- This part closes one end of a parts washer's open tank and lets the pump's switch box out to the dry side.
- Datum: middle of the tank's inside floor. The side walls are 513.6 mm apart inside, and the back rim's underside is 262.6 mm up. The 1.2 mm steel walls run on 22 mm past this part's outer face. The joint must be liquid-tight and reachable from outside.
- The switch box, 130 x 48 mm over its ears, is centred 110 mm towards the back and 214.8 mm up.
- Six M4 studs carry the pump unit: 33 mm above and below the box's centre, at 0 and ±60 mm sideways. A gasket of 160 x 82 mm, centred on the box, seals against the inner face.
- Cleaner or solvent stands 168 mm deep. Lifting the spout pulls 24 N on a stud (10 N x 470 mm / 66 mm / 3).
- 4,000 a year.

The tank end has to seal along its edges and still pass a switch box above the liquid. I cut it by laser from 1.2 mm DC01, the gauge of the walls it is welded to, and fold it. At 4,000 a year that saves a tool.

All four flanges face outward. They are 23.2 mm high over the sheet, so they end flush with the walls and the seam lies at an open edge. The 2 mm corner reliefs are filled in welding, and powder coating follows.

The window is 136 x 52 mm. That leaves 3 mm beyond the box's ears and 2 mm above and below it. Its sill is 21 mm above the liquid. The 4.5 mm stud holes start about 11 mm above it, so the normal fill reaches neither. Around the window the gasket keeps a land 12 mm wide at the sides and 15 mm above and below.

CAD program (FreeCAD, mm):

```python
"""Window panel. The origin is the middle of its inner face, 131.3 mm above the tank's inside floor; x runs towards the back, y up and z out of the tank."""

import math

import FreeCAD as App
import Part
from FreeCAD import Vector

TANK_T = 1.2
M4_HOLE = 4.5
TANK_W = 516
TANK_H = 265
RECESS = 22
LEG_H = 610
INNER_X = TANK_W / 2 - TANK_T
PANEL_Z = LEG_H + TANK_H / 2
MODULE_X, MODULE_Z = -110, 746
BOX_Y = 80
WINDOW = (136, 52)
MOUNTS = [(x, BOX_Y + y) for y in (33, -33) for x in (-60, 0, 60)]  # above and below the window


def fold(width, height, t, length, r):
    """A length of sheet of gauge t and inside radius r, bent up at both sides. It runs along Y."""
    a = width / 2
    outer = r + t
    bend = a - outer  # where the flat ends and the bends begin

    def point(x, z):
        return Vector(x, -length / 2, z)

    def line(p, q):
        return Part.LineSegment(point(*p), point(*q)).toShape()

    def arc(p, side, radius, q):
        d = radius * math.sqrt(0.5)
        return Part.Arc(point(*p), point(side * (bend + d), outer - d), point(*q)).toShape()

    section = Part.Wire([
        line((-a, height), (-a, outer)),
        arc((-a, outer), -1, outer, (-bend, 0)),
        line((-bend, 0), (bend, 0)),
        arc((bend, 0), 1, outer, (a, outer)),
        line((a, outer), (a, height)),
        line((a, height), (a - t, height)),
        line((a - t, height), (a - t, outer)),
        arc((a - t, outer), 1, r, (bend, t)),
        line((bend, t), (-bend, t)),
        arc((-bend, t), -1, r, (-a + t, outer)),
        line((-a + t, outer), (-a + t, height)),
        line((-a + t, height), (-a, height)),
    ])
    return Part.Face(section).extrude(Vector(0, length, 0))


def tray(width, length, height, t, r):
    """A panel with four edges folded up."""
    sides = fold(width, height, t, length - 2 * (r + t), r)
    ends = fold(length, height, t, width - 2 * (r + t), r)
    ends = ends.rotated(Vector(0, 0, 0), Vector(0, 0, 1), 90)
    return sides.fuse(ends).removeSplitter()


def make_end_panel():
    return tray(2 * INNER_X, TANK_H - 2 * TANK_T, RECESS + TANK_T, TANK_T, 0.8)


origin = Vector(-MODULE_X, MODULE_Z - PANEL_Z, 0)

window = Part.makeBox(*WINDOW, TANK_T, origin + Vector(-WINDOW[0] / 2, BOX_Y - WINDOW[1] / 2, 0))
window = window.makeFillet(3, [e for e in window.Edges if abs(e.Length - TANK_T) < 1e-6])
holes = [Part.makeCylinder(M4_HOLE / 2, TANK_T, origin + Vector(x, y, 0)) for x, y in MOUNTS]

result = make_end_panel().cut([window] + holes).removeSplitter()
Part.show(result)
```
